Body of a twin-plunger, 42 MPa pump drive; 400 a year. Datum: middle of its front face; x right, y back, z up; mm.
- Two bronze bushes, 24 outside, 40 long, along y at x ±30, z 0, ending at y 78. Pump heads centre in the same bores from the front; each pulls with 1.35 kN on M5 screws 16 either side.
- Camshaft along x at y 115.5, z 0. Its cams sweep a 50 mm circle at x ±30, and it goes in sideways, assembled. Caps at x ±60: 52 mm spigots, 12 long, three M4 on a 60 mm circle. Thrust: 333 N a plunger, both at once.
- Right side: motor plate, M4 at y 158, z ±26. Left: sensor, M3 at y 70, z ±7.
- Rubber mounts below, M4, at z -36, x ±50, y 38/147.
- Nuts at x ±16, z -24.5 stand 1 mm before the front face.
- Motor from y 174.

The two bearing bores must be in line and the two guide bores parallel, so I mill the whole body from one block of 6061: 120 x 166 x 72 mm. At 400 a year a casting would spare me most of the milling in the two pockets, but its seats, bores and threads would still need all their machining.

The load is small. Both plungers push with 666 N, and beside the 52 mm bores the side walls keep 2 x 12 x 20 = 480 mm², so they see 1.4 MPa. The walls are 12 mm thick to seat the caps' spigots. The 52 mm bores also let the assembled camshaft through, with 1 mm round the cams.

A pocket open at the top, 96 x 74 mm, gives the cams room over an 8 mm floor; its 10.5 mm corners suit a stout cutter. A second, shallow pocket above the bushes takes out weight and leaves 6 mm over them.

The holes for the head screws are tapped 12 mm deep. A 3 mm step in the lower front edge widens the gap to the nuts to 4 mm, since the drive moves on rubber.

The model, in FreeCAD:

```python
"""Drive housing. Origin: the middle of its front face. Both bearing bores are cut in line, and the two guide bores are parallel."""

import math
import FreeCAD as App
import Part
from FreeCAD import Vector

PITCH = {2.5: 0.45, 3: 0.5, 4: 0.7, 5: 0.8}
BARRIER_HOLES = (-7, 7)
PUMP_X, PUMP_Z, HEAD_PITCH = 85, 64.5, 60
HEAD_X = (PUMP_X - HEAD_PITCH / 2, PUMP_X + HEAD_PITCH / 2)
STROKE = 10
CAM_BASE_D = 30
ROLLER_D = 19
HEAD_SCREWS = [(-16, 0), (16, 0)]
HOUSING_Y, HOUSING_W, HOUSING_L, HOUSING_H, HOUSING_WALL = 58, 120, 166, 72, 12
BUSH_D = 24
ROLLER_Y = 144
POCKET_Y = 136
CAM_Y = ROLLER_Y + (ROLLER_D + CAM_BASE_D + STROKE) / 2
CAP_SPIGOT = 52
CAP_PCD = 60
CAP_SCREWS = [(CAP_PCD / 2 * math.cos(math.radians(a)), CAP_PCD / 2 * math.sin(math.radians(a))) for a in (0, 120, 240)]
PLATE_SCREWS = [(216, PUMP_Z + z) for z in (-26, 26)]
MOUNTS = [(PUMP_X + x, y) for x in (-50, 50) for y in (96, 205)]
INDEX_Y = 128
TEE_Z = 40
TEE_SCREWS = (-16, 16)
TEE_EAR = 3
UP = Vector(0, 0, 1)
RIGHT = Vector(1, 0, 0)
BACK = Vector(0, 1, 0)


def block(x0, x1, y0, y1, z0, z1, r, axis=UP):
    """A box with its edges along the axis rounded."""
    box = Part.makeBox(x1 - x0, y1 - y0, z1 - z0, Vector(x0, y0, z0))
    edges = [e for e in box.Edges if e.tangentAt(e.FirstParameter).cross(axis).Length < 1e-6]
    return box.makeFillet(r, edges)


def tapped(points, thread, way, depth):
    """Blind tapped holes, drilled three pitches deeper."""
    pitch = PITCH[thread]
    core = round((thread - pitch) * 20) / 20
    holes = []
    for point in points:
        hole = Part.makeCylinder(thread / 2, depth, point, way)
        drill = Part.makeCylinder(core / 2, 3 * pitch, point + way * depth, way)
        holes.append(hole.fuse(drill))
    return holes


def seat(point, d, way, depth, lead=0.5):
    """A fitting bore with a lead-in chamfer."""
    chamfer = Part.makeCone(d / 2 + lead, d / 2, lead, point, way)
    bore = Part.makeCylinder(d / 2, depth - lead, point + way * lead, way)
    return chamfer.fuse(bore)


w, h, cam = HOUSING_W / 2, HOUSING_H / 2, CAM_Y - HOUSING_Y
heads = [x - PUMP_X for x in HEAD_X]

housing = block(-w, w, 0, HOUSING_L, -h, h, 3)
cuts = [
    block(HOUSING_WALL - w, w - HOUSING_WALL, POCKET_Y - HOUSING_Y, HOUSING_L - 14, 8 - h, h, 10.5),
    block(14 - w, w - 14, 26, POCKET_Y - HOUSING_Y - 10, 18, h, 10.5),
]
cuts += [seat(Vector(x, 0, 0), BUSH_D, BACK, POCKET_Y - HOUSING_Y + 11) for x in heads]
cuts.append(block(TEE_SCREWS[0] - 7, TEE_SCREWS[1] + 7, 0, TEE_EAR, -h - 8, TEE_Z - PUMP_Z + 7, 5.5, BACK))  # clears the inlet tee's nuts by 4
cuts += tapped([Vector(x + s, 0, 0) for x in heads for s, _ in HEAD_SCREWS], 5, BACK, 12)
for side in (-1, 1):
    inward = RIGHT * -side
    cuts.append(seat(Vector(side * w, cam, 0), CAP_SPIGOT, inward, HOUSING_WALL + 1))
    cuts += tapped([Vector(side * w, cam + y, z) for y, z in CAP_SCREWS], 4, inward, 7)
cuts += tapped([Vector(w, y - HOUSING_Y, z - PUMP_Z) for y, z in PLATE_SCREWS], 4, RIGHT * -1, 9)
cuts += tapped([Vector(-w, INDEX_Y - HOUSING_Y, z) for z in BARRIER_HOLES], 3, RIGHT, 6)
cuts += tapped([Vector(x - PUMP_X, y - HOUSING_Y, -h) for x, y in MOUNTS], 4, UP, 7)

for tool in cuts:
    housing = housing.cut(tool)

result = housing.removeSplitter()
Part.show(result)
```
